The positive DC track on one ceramic card of a power module. It carries 50 A, under insulating gel. Datum: the module's centre, x to the right.

- Ceramic: x = −53.8 to −0.2, y up to 24; corner cut from (−43.8, 24) to (−53.8, 14). Keep 1 mm from its edge.
- Soldered on it: two 7 x 7 mm switches at x = −27.8 and −7.0, and two 6.3 x 4.5 diodes at −40.8 and −20.0, all at y = 19. One more diode, turned 90°, at (−47.1, 8).
- Wires land at x = −51.15, y = 5.5 to 13.6, and at x = −2.5, y = 17.2 to 20.8.
- Other tracks: one fills y up to 3; others lie at y = 4 to 14, from x = −43.3 rightward. Keep 1 mm away.
- Etching isn't available.

The chips' places nearly draw this track: an L with a long arm under the row at y = 19 and a short arm down the left for the last diode and the incoming wires.

The long arm runs from y = 15 to 23, which leaves 0.5 mm of copper beside each 7 mm switch for the solder's edge. The short arm is 8.5 mm wide. Between them a slanted edge follows the ceramic's cut corner, and every side keeps about 1 mm to its neighbours and to the ceramic's edge.

The foil is 0.3 mm oxygen-free copper. The long arm's section is 8 × 0.3 = 2.4 mm², so its 42 mm is 0.3 mΩ and loses 0.75 W at 50 A, which the ceramic below carries off.

Without etching, it is punched together with the card's other tracks as one tied foil, bonded, and parted afterwards. Corners are rounded to 0.3 mm for the punch.

CAD program (build123d, mm):

```python
"""Plus bus."""

from functools import cache
from build123d import *

FOIL_T = 0.3
FOIL_R = 0.3
TRACKS = {
    "Plus bus": [(-1.2, 15), (-1.2, 23), (-43.3, 23), (-52.8, 13.5), (-52.8, 4), (-44.3, 4), (-44.3, 15)],
    "Minus bus": [(-1.2, -2), (-1.2, 3), (-52.8, 3), (-52.8, -13.5), (-51.8, -14.5), (-48, -14.5), (-48, -8), (-49.5, -6.5), (-49.5, -2)],
    "Plus pad": [(1.2, 15), (24, 15), (24, 23), (1.2, 23)],
    "Minus pad": [(1.2, -2), (8.4, -2), (10.4, 0), (24, 0), (24, 3), (1.2, 3)],
    "Motor pad": [(-9, 4), (9, 4), (9, 14), (-9, 14)],
    "Brake pad": [(-43.7, -3), (-48.5, -3), (-48.5, -6), (-47, -7.5), (-47, -19.3), (-43.3, -23), (-27.2, -23), (-27.2, -9), (-43.7, -9)],
    "Emitter track": [(-1.2, -3), (-42.7, -3), (-42.7, -5), (-17, -5), (-17, -23), (-8.1, -23), (-8.1, -5), (-1.2, -5)],
    "Emitter pad": [(1.2, -5), (8.4, -5), (8.4, -3), (1.2, -3)],
    "U gate track": [(-23.4, -6), (-42.7, -6), (-42.7, -8), (-26.2, -8), (-26.2, -23), (-23.4, -23)],
    "V gate track": [(-18, -6), (-22.4, -6), (-22.4, -23), (-18, -23)],
    "W gate track": [(-1.2, -6), (-7.1, -6), (-7.1, -23), (-1.2, -23)],
    "W gate pad": [(1.2, -8), (9.8, -8), (9.8, -6), (1.2, -6)],
    "Mains pad": [(-5, -23), (5.2, -23), (9.2, -19), (9.2, -13.5), (-5, -13.5)],
    "Rectifier plus": [(10.8, -8), (48.5, -8), (48.5, -2), (52.8, -2), (52.8, 13.5), (51.3, 15), (25, 15), (25, -1), (10.8, -1)],
    "Rectifier minus": [(2.6, -12.5), (48.5, -12.5), (48.5, -15), (51.3, -15), (52.8, -13.5), (52.8, -3), (49.5, -3), (49.5, -9), (2.6, -9)],
    "Outer sense track": [(26, 20.5), (39.5, 20.5), (39.5, 23), (26, 23)],
    "Inner sense track": [(26, 17), (43.3, 17), (43.3, 23), (40.5, 23), (40.5, 19.5), (26, 19.5)],
}


@cache
def make_track(name):
    with BuildPart() as track:
        with BuildSketch() as outline:
            Polygon(*TRACKS[name], align=None)
            fillet(outline.vertices(), FOIL_R)
        extrude(amount=FOIL_T)
    return track.part


result = make_track('Plus bus')
```
